- Middle body of a small steering servo, between two covers.
- Datum: output axis at the servo's underside; x toward the lead; mm.
- Covers: 40.5×20.5, x −31.2 to 9.3; rims at z 3.18 and 15.42, each on a 0.8 seal cord. 2 mm screws at (−10.95±17.95, ±7.9).
- Motor: 17.0 across, nose 5.96, axis (−21.3, 0), front face z 16.3; gives off 1.4 W.
- Output bearing: 10×2.5, top z 12.4.
- Sensor: face z 9.0, pilot 8.7, M1.6 screws at y ±6.5; 1 mm circuit board below.
- Lead seal: 4.8 wide, z 2.6 to 6.7, in the lead end.
- Gear pins, tops z 27, held in seats in the top cover: 1.5×10 at (−16.41, −4.06) and (−15.02, 3.81); 1.5×16 at (−8.50, 4.15); 2×18 at (−9.50, −2.55). Their gears rest at z 20.3, 20.3, 16.0, 12.4.
- Output gear: 15.95 across, from z 12.7.
- Thick pin: up to 260 N sideways. Its wheel: 10.85 across, from z 16.8.
- Dust, splashes. 3,000 yearly.

The pins must stay upright under 260 N and the motor must lose heat, so the body is 6061-T6, milled and black anodised. A casting would still need every seat milled.

The pin holes are 0.01 mm under nominal and blind: the pins are pressed to their floors, 3.3 to 5.0 mm below the faces on which the gears rest. The bearing seat is 9.995 mm, with an 8.8 mm hole below it that also centres the sensor.

The motor bore is 17.1 mm, which leaves room for glue; a 6 mm hole centres the motor by its nose. A cap over the motor rises to z 20.3 and carries the first two pins. The output gear lies in a 16.2 mm pocket, 3.6 mm deep.

At top and bottom the outline steps in by 0.9 mm over 1.2 mm of height, for seal and cover skirt. That leaves 0.8 mm of wall beside the motor, and 0.45 mm between it and the end. Hollows of 2.05 mm radius round two screw holes give the top cover its angular position.

The model, in FreeCAD:

```python
"""Middle case."""

import math
import FreeCAD as App
import Part
from FreeCAD import Vector

CASE_L, CASE_W, CASE_R = 40.5, 20.5, 2.0
LEAD_END = 9.3  # output axis to the end wall
CASE_X = LEAD_END - CASE_L / 2
SCREW_PITCH, SCREW_HOLE = (35.9, 15.8), 2.2
STEP_W, STEP_H = 0.9, 1.2  # the step round each joint face, which takes a seal and a cover's skirt
CASE_LOW, SHELF, CEILING, POCKET_FLOOR, DECK, CAP_TOP = 2.6, 8.4, 9.0, 12.4, 16.0, 20.3  # heights
LEAD_IN = 0.3
EDGE_BREAK = 0.15
MOTOR_X, MOTOR_D, MOTOR_BORE = -21.3, 17.0, 17.1
MOTOR_FACE = 16.3
NOSE_HOLE = 6.0
CAP_END, CAP_W, CAP_R = 8.2, 17.9, 9.7
CAP_RELIEF = 2.05  # round the screw holes: these two hollows clock the top cover
END_NOTCH, SIDE_NOTCH = (6.2, 7.5), (6.9, 5.4)  # distance from the motor's axis, width
NOTCH_R, CAP_CORNER = 1.1, 0.5
# gears: module, teeth, shift
PRESSURE_ANGLE = 20
MOTOR_PINION, WHEEL_1 = (0.3, 10, 0.4), (0.3, 32, -0.2)
PINION_1, WHEEL_2 = (0.3, 18, 0.95), (0.3, 33, 0.35)
PINION_2, WHEEL_3 = (0.3, 11, 0.55), (0.3, 31, 0.3)
PINION_3, WHEEL_4 = (0.3, 10, 0.55), (0.3, 33, 0.7)
PINION_4, OUTPUT_GEAR = (0.4, 10, 0.55), (0.4, 38, 0.1)
BEARING_TO_4, BEARING_TO_3, BEARING_TO_2 = 195, 81.5, 183  # direction of each pin from the axis that it drives


def involute(angle):
    return math.tan(angle) - angle


def centre_distance(pinion, wheel):
    """Of two gears with profile shift."""
    module, pinion_teeth, pinion_shift = pinion
    _, wheel_teeth, wheel_shift = wheel
    plain, teeth = math.radians(PRESSURE_ANGLE), pinion_teeth + wheel_teeth
    wanted, working = involute(plain) + 2 * math.tan(plain) * (pinion_shift + wheel_shift) / teeth, plain
    for _ in range(20):
        working -= (involute(working) - wanted) / math.tan(working) ** 2
    return module * teeth / 2 * math.cos(plain) / math.cos(working)


def polar(radius, degrees, start=(0, 0)):
    return start[0] + radius * math.cos(math.radians(degrees)), start[1] + radius * math.sin(math.radians(degrees))


def direction(start, end):
    return math.degrees(math.atan2(end[1] - start[1], end[0] - start[0]))


def apex(a, b, from_a, from_b):
    """The point at these distances from a and b, to the right of the line between them."""
    base = math.dist(a, b)
    return polar(from_a, direction(a, b) - math.degrees(math.acos((from_a**2 + base**2 - from_b**2) / (2 * from_a * base))), a)


MOTOR_AT = (MOTOR_X, 0)
PIN_AT = {4: polar(centre_distance(PINION_4, OUTPUT_GEAR), BEARING_TO_4)}
PIN_AT[3] = polar(centre_distance(PINION_3, WHEEL_4), BEARING_TO_3, PIN_AT[4])
PIN_AT[2] = polar(centre_distance(PINION_2, WHEEL_3), BEARING_TO_2, PIN_AT[3])
PIN_AT[1] = apex(MOTOR_AT, PIN_AT[2], centre_distance(MOTOR_PINION, WHEEL_1), centre_distance(PINION_1, WHEEL_2))
PIN_D = {1: 1.5, 2: 1.5, 3: 1.5, 4: 2.0}
PIN_L, PIN_TOP = {1: 10, 2: 10, 3: 16, 4: 18}, 27.0
PIN_FOOT = {k: PIN_TOP - length for k, length in PIN_L.items()}
PIN_SEAT = -0.01
SEAT_SINK = {1: 90, 2: 90, 3: 90, 4: 118}  # lead-ins of the press fits; only a drill's point reaches that of pin 4
SEAT_MOUTH = {1: CAP_TOP, 2: CAP_TOP, 3: DECK, 4: POCKET_FLOOR}
GEAR_POCKET, PINION_POCKET, WHEEL_4_ROOM = 16.2, 5.8, 11.3
BEARING_W = 2.5
BEARING_SEAT = 9.995
SHOULDER_HOLE = 8.8
POT_SCREW_Y = 6.5
POT_SCREW = 1.6
END_WALL, ROOM_W, LEDGE_W, ROOM_R, BOSS_R = 1.6, 16.4, 17.3, 1.65, 1.9
SHELF_END = -6.9  # up to here the ceiling is lower, under the seat of pin 4
LEDGE_DEPTH = 1.15  # a foam pad on the bottom cover holds the board up against this ledge, clear of that cover's screw bosses
NOTCH_W = 4.8
NOTCH_TOP = 6.7
SCREWS_AT = [(CASE_X + i * SCREW_PITCH[0] / 2, j * SCREW_PITCH[1] / 2) for i in (-1, 1) for j in (-1, 1)]
POT_SCREWS_AT = [(0, -POT_SCREW_Y), (0, POT_SCREW_Y)]
LOW_STEP, TOP_STEP = CASE_LOW + STEP_H, DECK - STEP_H
ROOM_START, ROOM_END = MOTOR_X + MOTOR_D / 2 - ROOM_R, LEAD_END - END_WALL


def prism(arcs, low, high):
    """Between two heights, over an outline of arcs joined by their common tangents.

    The arcs run anticlockwise round the outline, each as (centre, radius); a hollow one has a negative radius.
    """
    joints = []
    for (a, r), (b, s) in zip(arcs, arcs[1:] + arcs[:1]):
        run = math.sqrt(max(math.dist(a, b) ** 2 - (r - s) ** 2, 0))
        outward = direction(a, b) + math.degrees(math.atan2(r - s, run)) - 90
        leave = polar(r, outward, a)
        joints.append((leave, polar(s, outward, b) if run > 1e-4 else leave))
    edges = []
    for i, (centre, radius) in enumerate(arcs):
        start, (end, following) = joints[i - 1][1], joints[i]
        first, last = direction(centre, start), direction(centre, end)
        sweep = (last - first) % 360 if radius > 0 else -((first - last) % 360)
        middle = polar(abs(radius), first + sweep / 2, centre)
        edges.append(Part.Arc(Vector(*start, low), Vector(*middle, low), Vector(*end, low)).toShape())
        if following != end:
            edges.append(Part.LineSegment(Vector(*end, low), Vector(*following, low)).toShape())
    return Part.Face(Part.Wire(edges)).extrude(Vector(0, 0, high - low))


def both_sides(half):
    """Completes an outline from its arcs at +y."""
    return half + [((x, -y), radius) for (x, y), radius in reversed(half)]


def case_outline(inset=0.0):
    x, y = CASE_L / 2 - CASE_R, CASE_W / 2 - CASE_R
    return both_sides([((CASE_X + x, y), CASE_R - inset), ((CASE_X - x, y), CASE_R - inset)])


def cap_outline():
    """The cap over the motor: cut back round two screws and wheel 4, and notched where its wall would be too thin."""
    r = CAP_CORNER
    rim, side, end = CAP_R - r, CAP_W / 2 - r, CAP_END - r
    side_x, end_y = math.sqrt(rim**2 - side**2), math.sqrt(rim**2 - end**2)
    notch_x, notch_y = SIDE_NOTCH[1] / 2, END_NOTCH[1] / 2
    screw, wheel, room = SCREWS_AT[1], PIN_AT[4], WHEEL_4_ROOM / 2
    half = [
        ((MOTOR_X + side_x, side), r),
        # side notch
        ((MOTOR_X + notch_x + r, side), r),
        ((MOTOR_X + notch_x - NOTCH_R, SIDE_NOTCH[0] + NOTCH_R), -NOTCH_R),
        ((MOTOR_X - notch_x + NOTCH_R, SIDE_NOTCH[0] + NOTCH_R), -NOTCH_R),
        ((MOTOR_X - notch_x - r, side), r),
        ((MOTOR_X - side_x, side), r),
        (MOTOR_AT, CAP_R),
        # screw
        (apex(MOTOR_AT, screw, rim, CAP_RELIEF + r), r),
        (screw, -CAP_RELIEF),
        (apex(screw, MOTOR_AT, CAP_RELIEF + r, rim), r),
        (MOTOR_AT, CAP_R),
        # end notch
        ((MOTOR_X - end, end_y), r),
        ((MOTOR_X - end, notch_y + r), r),
        ((MOTOR_X - END_NOTCH[0] - NOTCH_R, notch_y - NOTCH_R), -NOTCH_R),
    ]
    return both_sides(half) + [
        (MOTOR_AT, CAP_R),
        (apex(MOTOR_AT, wheel, rim, room + r), r),
        (wheel, -room),
        (apex(wheel, MOTOR_AT, room + r, rim), r),
        (MOTOR_AT, CAP_R),
    ]


def gear_pocket_outline():
    gear, pinion, r = GEAR_POCKET / 2, PINION_POCKET / 2, CAP_CORNER
    return [
        ((0, 0), gear),
        (apex((0, 0), PIN_AT[4], gear + r, pinion + r), -r),
        (PIN_AT[4], pinion),
        (apex(PIN_AT[4], (0, 0), pinion + r, gear + r), -r),
    ]


def room_outline(width, start=ROOM_START):
    """The room for sensor and board, between the motor and two screw bosses."""
    side = width / 2
    boss_x, boss_y = (place - BOSS_R for place in SCREWS_AT[-1])
    return both_sides([
        ((ROOM_END - ROOM_R, boss_y - ROOM_R), ROOM_R),
        ((boss_x + CAP_CORNER, boss_y + CAP_CORNER), -CAP_CORNER),
        ((boss_x - ROOM_R, side - ROOM_R), ROOM_R),
        ((start + ROOM_R, side - ROOM_R), ROOM_R),
    ])


def notch_outline():
    """Across the end wall, for the strain relief."""
    middle, x, y = LEAD_END - END_WALL / 2, (END_WALL + 1) / 2, NOTCH_W / 2 - ROOM_R
    return both_sides([((middle + x, y), ROOM_R), ((middle - x, y), ROOM_R)])


def sink_depth(k):
    """Of the point of the cone that leads a pin into the case."""
    return ((PIN_D[k] + PIN_SEAT) / 2 + LEAD_IN) / math.tan(math.radians(SEAT_SINK[k] / 2))


def bore(at, diameter, low=0.0, high=PIN_TOP):
    return Part.makeCylinder(diameter / 2, high - low, Vector(*at, low))


def lead_in(at, z, diameter, size=LEAD_IN):
    """Chamfers the mouth of a bore that is entered from below."""
    return Part.makeCone(diameter / 2 + size, diameter / 2 - size, 2 * size, Vector(*at, z))


body = prism(case_outline(), LOW_STEP, TOP_STEP)
spigot = prism(case_outline(STEP_W), CASE_LOW, DECK)
cap = prism(cap_outline(), DECK, CAP_TOP)
cap = cap.makeChamfer(EDGE_BREAK, [e for e in cap.Edges if e.BoundBox.ZMin > CAP_TOP - 0.01])
case = body.fuse(spigot).fuse(cap).removeSplitter()

cuts = [prism(gear_pocket_outline(), POCKET_FLOOR, DECK)]

# the rooms for board and sensor, and the notch for the lead
cuts.append(prism(room_outline(LEDGE_W), CASE_LOW, CASE_LOW + LEDGE_DEPTH))
cuts.append(prism(notch_outline(), 0, NOTCH_TOP))
cuts.append(prism(room_outline(ROOM_W), CASE_LOW, SHELF))
cuts.append(prism(room_outline(ROOM_W, start=SHELF_END), SHELF, CEILING))
mouth = Part.makePolygon([
    Vector(ROOM_END, -NOTCH_W / 2 - LEAD_IN, CASE_LOW),
    Vector(ROOM_END, NOTCH_W / 2 + LEAD_IN, CASE_LOW),
    Vector(ROOM_END, NOTCH_W / 2, CASE_LOW + LEAD_IN),
    Vector(ROOM_END, -NOTCH_W / 2, CASE_LOW + LEAD_IN),
    Vector(ROOM_END, -NOTCH_W / 2 - LEAD_IN, CASE_LOW),
])
cuts.append(Part.Face(mouth).extrude(Vector(END_WALL, 0, 0)))

# motor
cuts.append(bore(MOTOR_AT, MOTOR_BORE, high=MOTOR_FACE))
cuts.append(bore(MOTOR_AT, NOSE_HOLE))
cuts.append(lead_in(MOTOR_AT, CASE_LOW, MOTOR_BORE))
cuts.append(lead_in(MOTOR_AT, MOTOR_FACE, NOSE_HOLE))

# lower bearing and the sensor's pilot
cuts.append(bore((0, 0), SHOULDER_HOLE))
cuts.append(bore((0, 0), BEARING_SEAT, low=POCKET_FLOOR - BEARING_W))
cuts.append(Part.makeCone(BEARING_SEAT / 2 - LEAD_IN, BEARING_SEAT / 2 + LEAD_IN, 2 * LEAD_IN, Vector(0, 0, POCKET_FLOOR - 2 * LEAD_IN)))
cuts.append(lead_in((0, 0), CEILING, SHOULDER_HOLE))

# the gear pins are pressed down to the floors of their seats
for k, at in PIN_AT.items():
    diameter = PIN_D[k] + PIN_SEAT
    cuts.append(bore(at, diameter, low=PIN_FOOT[k]))
    cuts.append(Part.makeCone(0, diameter / 2 + LEAD_IN, sink_depth(k), Vector(*at, SEAT_MOUTH[k] - sink_depth(k))))

for at in SCREWS_AT:
    cuts.append(bore(at, SCREW_HOLE))
for at in POT_SCREWS_AT:
    cuts.append(bore(at, POT_SCREW))  # M1.6

for tool in cuts:
    case = case.cut(tool)

result = case.removeSplitter()
Part.show(result)
```
